Design the inner member of a spraying drone's folding rear arm, which carries the rotor's thrust to the frame and leads cables and a spray hose outward inside it. Measured from its inner end, it is bonded into a 45.3 mm bore over the first 42 mm and into another from 196 mm to 232 mm, where it ends, and opposite M5 screws pin it top and bottom at 28 and 210 mm. The rotor, 780 mm out, lifts with up to 440 N, and bends the member sideways by about 50 N m near the frame; between the seats a 10 mm hose must enter through a rubber grommet that needs a 20 mm hole, then run beside two power leads a little over 7 mm thick and a 3 mm cable. It works outdoors among pesticides, at 16,000 a year.

Bending settles this piece. At the mouth of the inner seat the moment is 440 × 0.738 = 325 N m. A 45 × 2 mm tube has a section modulus of 2,780 mm³, so the stress is 117 MPa, well under the yield of 6061-T6. The 41 mm bore takes hose and cables with room to spare, and 0.3 mm in the seats leaves a glue line.

The hose hole matters more than the wall. On top, a 20 mm hole would remove over a quarter of the tube's stiffness against lift, right where the stress is highest. On the side it lies about the neutral axis and removes about 2%. Sideways bending does load it there, but that moment is only a sixth of the lift's. So the hole goes in the side, 75 mm from the inner end.

The tube is sawn to 232 mm, drilled 5.2 mm for the pinning screws, and anodised.

The model, in FreeCAD:

```python
"""Rear root tube. The hose enters at the side, where the rotor's thrust bends it least. x runs outward along the arm, and the tube's inner end lies at x = 30."""

import FreeCAD as App
import Part
from FreeCAD import Vector

TUBE_D = 45
TUBE_WALL = 2
ROOT_FACE = 22
ROOT_FLANGE = 8
SLEEVE_FLOOR = 262
TUBE_PINS = [58, 240]  # along the arm
TUBE_ENTRY = 105
TUBE_PORT = 20

ALONG_ARM = Vector(1, 0, 0)


def tube_pin_holes(station, d):
    """Two opposite screws pin each bonded tube end; they leave the bore free for the cables."""
    x = TUBE_PINS[station]
    return Part.makeCylinder(d / 2, TUBE_D + 2, Vector(x, 0, -TUBE_D / 2 - 1))


start = ROOT_FACE + ROOT_FLANGE
end = SLEEVE_FLOOR
at = Vector(start, 0, 0)
port = Part.makeCylinder(TUBE_PORT / 2, TUBE_D / 2 + 1, Vector(TUBE_ENTRY, 0, 0), Vector(0, -1, 0))
holes = [tube_pin_holes(0, 5.2), tube_pin_holes(1, 5.2), port]

tube = Part.makeCylinder(TUBE_D / 2, end - start, at, ALONG_ARM)
tube = tube.cut(Part.makeCylinder(TUBE_D / 2 - TUBE_WALL, end - start, at, ALONG_ARM))
tube = tube.cut(holes)

result = tube
Part.show(result)
```
